When a 210 kg rail trolley travels in a van, one strap hook holds it, and this part is the eye for that hook. It is fixed to the vertical face of a 50 mm square steel tube with 2 mm walls, at the middle of the trolley's width, and points back into the frame. The hook is of 10 mm wire and needs 20 mm free between the eye and the tube. Braking at 0.8 g makes a pull of 1.7 kN, which may point straight away from the tube or straight down, but not sideways. The trolley is painted and lives outdoors. Twelve a year.

A flat plate on edge is enough, because the pull stays in one vertical plane. I laser cut it from 6 mm S235, which welds to the tube and is painted with the frame.

The eye is 12 mm for the 10 mm hook. Its centre is 33 mm from the tube, which leaves 27 mm free behind it, and 13 mm of steel remains beyond it.

A downward pull is the worst case: 1,700 N x 33 mm = 56 N·m at the weld. A section 34 mm high and 6 mm thick has a modulus of 1,156 mm³, so the stress is 49 MPa. The same pull sideways would give about 275 MPa, above the yield of S235, so the strap must run in line with the plate. The two outer corners are cut off by 5 mm.

The model, in FreeCAD:

```python
"""Tab, drawn lying flat: x runs out from the tube's face, and y is up on the trolley."""

import FreeCAD as App
import Part
from FreeCAD import Vector

TAB, TAB_HOLE_D, TAB_HOLE = (52, 34, 6), 12, 33


def outline(points, z=0):
    """A face through corners (x, y), at height z."""
    corners = [Vector(x, y, z) for x, y in points]
    return Part.Face(Part.makePolygon(corners + corners[:1]))


length, height, thick = TAB
tab = outline([(0, 0), (length - 5, 0), (length, 5), (length, height - 5), (length - 5, height), (0, height)],
              -thick / 2).extrude(Vector(0, 0, thick))
hole = Part.makeCylinder(TAB_HOLE_D / 2, thick, Vector(TAB_HOLE, height / 2, -thick / 2))

result = tab.cut(hole)
Part.show(result)
```
